Two fingers and a thumb hold this handle to crank a small steel handwheel.

- The handwheel is 14 mm thick and 63 mm across. The handle goes into its outer face, 24 mm from the axis, in a blind hole 6 mm across and 10 mm deep.
- Hand force: up to 25 N, at worst at the outer end.
- Cranked at up to 120 turns a minute; it must not come loose or turn in its hole.
- Handled all day with oily fingers: no sharp edges.
- One on each handwheel, 2,000 a year.

A plain pin is enough here. It is turned from free-cutting steel, with a grip 6.35 mm across and 25 long, room for two fingers.

The shank is knurled, 6.025 across for the 6 mm hole, so it presses in and grips with no screw or thread. It is 9 long, 1 mm short of the hole's depth, and a chamfered end starts it straight. The grip's slightly larger diameter makes a small shoulder that stops on the handwheel's face.

With 25 N at the very end, the shank sees 25 x 25 = 625 N mm, or 29 MPa in bending, so strength does not set the size. The outer edge has a 0.5 mm chamfer for the fingers, and the end has a shallow conical dimple 2.5 across.

The part in build123d (millimetres):

```python
"""Long peg."""

from math import radians, tan
from build123d import *

PEG_D = 6.35
PEG_LONG = 25
PEG_DIMPLE = 120
PEG_LONG_DIMPLE = 2.5
PEG_SHANK, PEG_IN, PEG_TIGHT = 6, 9, 0.025  # the shank is knurled before it is pressed in


def turned(*outline):
    """A solid of revolution about z from (diameter, z) corners."""
    with BuildPart() as solid:
        with BuildSketch(Plane.XZ):
            Polygon(*[(d / 2, z) for d, z in outline], align=None)
        revolve(axis=Axis.Z)
    return solid.part


def peg_outline(length):
    shank = PEG_SHANK + PEG_TIGHT
    return [(shank - 1, -PEG_IN), (shank, 1 - PEG_IN), (shank, 0), (PEG_D, 0), (PEG_D, length - 0.5), (PEG_D - 1, length)]


length = PEG_LONG
dimple = PEG_LONG_DIMPLE

result = turned((0, -PEG_IN), *peg_outline(length), (dimple, length), (0, length - dimple / 2 / tan(radians(PEG_DIMPLE / 2))))
```
